We need a lid for the body of a palm-sized indoor quadcopter. It comes off only for repair, by a fingernail at the rear. Datum: craft centre, z from the ground, nose to -y; mm.
- Body: flat rim at z 28, outer radius 11 and opening radius 9.75 about (0, ±17). Four catches at x ±9.1, y ±14, undersides at z 22.8, 3.6 wide. Two nail nicks in the rear rim at x ±3.2, 4 wide and 0.5 deep.
- Camera: base 8 wide, back at y -22.8, top at z 26.5. The lid must stop it backing out; its ribbon leaves in the middle.
- Power button at (0, 15.5): 5.6 across, top at z 30.6, stroke 0.25. Its 7.2 flange, top at z 27.9, must stay captive and never be held down.
- Wiring rises to z 28.5 near the middle.
- Video module behind the camera: its tallest chip spans x 2.5 to 6.5, starts at y -18.8 and tops out at z 25.6.
- Craft height limit 35. Dry rooms, crash knocks. 200,000 a year.

A snap-on lid needs springy hooks and a clean face, so it is moulded in ABS. The shell is a 1 mm dome, 20.4 x 54.4 mm, with its crown at z 30.1; its underside clears the wiring by 0.6 mm. A lip under each end finds the opening.

Four hooks, 3 mm wide and 1.05 mm thick, bend 0.45 mm to pass the catches. Over 5.6 mm that strains them 1.5 x 1.05 x 0.45/5.6² = 2.3%, acceptable for a lid that is seldom opened, but only with rounded roots. A sharp corner would multiply the strain there, so the one between each hook's outer face and the shell, at z 28, has a 0.5 mm radius, about half the hook's thickness. All four barbs bear at 45 degrees. Prised up at the rear, the lid tilts on its front edge; the rear pair lets go first, then the front pair, and the lid lifts off. Square front barbs would hold harder, but the lid would then have to slide off rearward, and it can't: they would need (3 + 3.6)/2 = 3.3 mm to leave their catches, but a camera tab meets the video module's chip after 2.7 mm, and the button stops its hole after 0.25 mm. At a modulus of 2200 MPa, bending a hook clear takes 2200 x 3 x 1.05³ x 0.45/(4 x 5.6³) = 4.9 N, so the four hold about 20 N even without friction; a knock of 100 times its weight pulls the 1.2 g lid with only 1.2 N. A slide on each side of the mould frees two barbs.

Two tabs come down 0.1 mm behind the camera, one each side of the ribbon. The button's hole is 6.1 mm, which gives 0.25 mm of play all round. Its guide ends at z 28.3, 0.4 mm above the flange.

CAD program (build123d, mm):

```python
"""Top cover."""

from functools import cache
from build123d import *

BODY_Y = 17
TOP_Z = 28
LEAN = 0.1
ROOM_R = 9.65
LENS_Z = 22.5
CAMERA_W = 8
CAMERA_BACK = -22.8
HOOK_Y, HOOK_W, HOOK_T, CATCH_X, CATCH_Z, BARB = 14, 3, 1.05, 9.1, 22.8, 0.45
HOOK_FACE = CATCH_X - 0.1
HOOK_BACK = [(HOOK_FACE - HOOK_T, TOP_Z + 0.6), (HOOK_FACE - HOOK_T + LEAN, CATCH_Z - 1.6)]
COVER_R, CROWN_Z, COVER_T = 10.2, 30.1, 1
COVER_EDGE_Z = 28.9
BUTTON_Y = 15.5
BUTTON_D = 5.6
BUTTON_RING_D = 6.8
BUTTON_SEAT_Z = 28.3
BUTTON_PLAY = 0.25
UP = (Align.CENTER, Align.CENTER, Align.MIN)


def across(y):
    """The plane at y whose sketch axes are x and z; it faces the nose."""
    return Plane.XZ.offset(-y)


def profile(corners, plane=Plane.XZ):
    """A polygon; a third number rounds that corner."""
    with BuildSketch(plane) as sketch:
        Polygon(*[c[:2] for c in corners], align=None)
        for c in corners:
            if len(c) > 2:
                fillet(sketch.vertices().sort_by_distance((c[0], c[1], 0))[0], c[2])
    face = sketch.sketch_local.face()
    return plane * (face if face.normal_at().Z > 0 else -face)


def oval(section, reach):
    """A section (radius, z) carried round an oval whose end centres lie at y = +reach and -reach."""
    with BuildPart() as part:
        start = section.moved(Location((0, reach, 0)))
        revolve(start, Axis((0, reach, 0), (0, 0, 1)), 180)
        extrude(start, amount=2 * reach, dir=(0, -1, 0))
        add(part.part.rotate(Axis.Z, 180))
    return part.part


def dome_section(inset):
    rise = CROWN_Z - COVER_EDGE_Z
    r = (COVER_R**2 + rise**2) / (2 * rise)
    with BuildSketch(Plane.XZ) as sketch:
        with Locations((0, CROWN_Z - r)):
            Circle(r - inset)
        with Locations((0, TOP_Z)):
            Rectangle(COVER_R - inset, 2 * rise, align=Align.MIN, mode=Mode.INTERSECT)
        if not inset:
            fillet(sketch.vertices().group_by(Axis.X)[-1].sort_by(Axis.Y)[-1], 0.25)
    return sketch.sketch


@cache
def make_top_cover():
    with BuildPart() as part:
        add(oval(dome_section(0), BODY_Y))
        add(oval(dome_section(COVER_T), BODY_Y), mode=Mode.SUBTRACT)
        # A locating lip under each end
        lip = profile([(ROOM_R - 0.95, TOP_Z - 1), (ROOM_R - 0.2, TOP_Z - 1), (ROOM_R, TOP_Z - 0.6), (ROOM_R, TOP_Z + 0.4), (ROOM_R - 1, TOP_Z + 0.4)])
        arc = revolve(lip.rotate(Axis.Z, 25), Axis.Z, 130, mode=Mode.PRIVATE).moved(Location((0, BODY_Y, 0)))
        add([arc, arc.mirror(Plane.XZ)])
        # Four hooks with rounded roots: their barbs bear on the catches at 45 degrees
        # and let go when the cover is prised up at the rear; the cover then lifts off
        tip = CATCH_X + BARB
        ramp = [(tip, CATCH_Z - BARB - 0.2), (tip, CATCH_Z - BARB), (HOOK_FACE, CATCH_Z + CATCH_X - HOOK_FACE)]
        for y in (-HOOK_Y, HOOK_Y):
            section = profile([*HOOK_BACK, (HOOK_FACE, HOOK_BACK[1][1]), *ramp, (HOOK_FACE, TOP_Z, 0.5), (ROOM_R, TOP_Z), (ROOM_R, TOP_Z + 0.6)], across(y))
            hook = extrude(section, amount=HOOK_W / 2, both=True, mode=Mode.PRIVATE)
            add([hook, hook.mirror(Plane.YZ)])
        # Two tabs that come down behind the camera, either side of its ribbon
        back, foot = CAMERA_BACK + 0.1, LENS_Z + 2.5
        section = profile([(back, TOP_Z + 1), (back + 0.04, foot + 0.6), (back + 0.5, foot), (back + 1.2, foot), (back + 1.3, TOP_Z + 1)], Plane.YZ.offset(CAMERA_W / 2 - 0.6))
        tab = extrude(section, amount=COVER_T / 2, both=True, mode=Mode.PRIVATE)
        add([tab, tab.mirror(Plane.YZ)])
        # The button's guide and its dished hole, with a lead-in from below
        with Locations((0, BUTTON_Y, BUTTON_SEAT_Z)):
            Cylinder(BUTTON_D / 2 + 1.3, 1.2, align=UP)
        bore = BUTTON_D / 2 + BUTTON_PLAY
        hole = profile([(0, BUTTON_SEAT_Z), (bore + 0.3, BUTTON_SEAT_Z), (bore, BUTTON_SEAT_Z + 0.3), (bore, CROWN_Z - 0.6), (BUTTON_RING_D / 2 + 0.2, CROWN_Z + 0.1), (0, CROWN_Z + 0.1)])
        add(revolve(hole, Axis.Z, mode=Mode.PRIVATE).moved(Location((0, BUTTON_Y, 0))), mode=Mode.SUBTRACT)
    return part.part


result = make_top_cover()
```
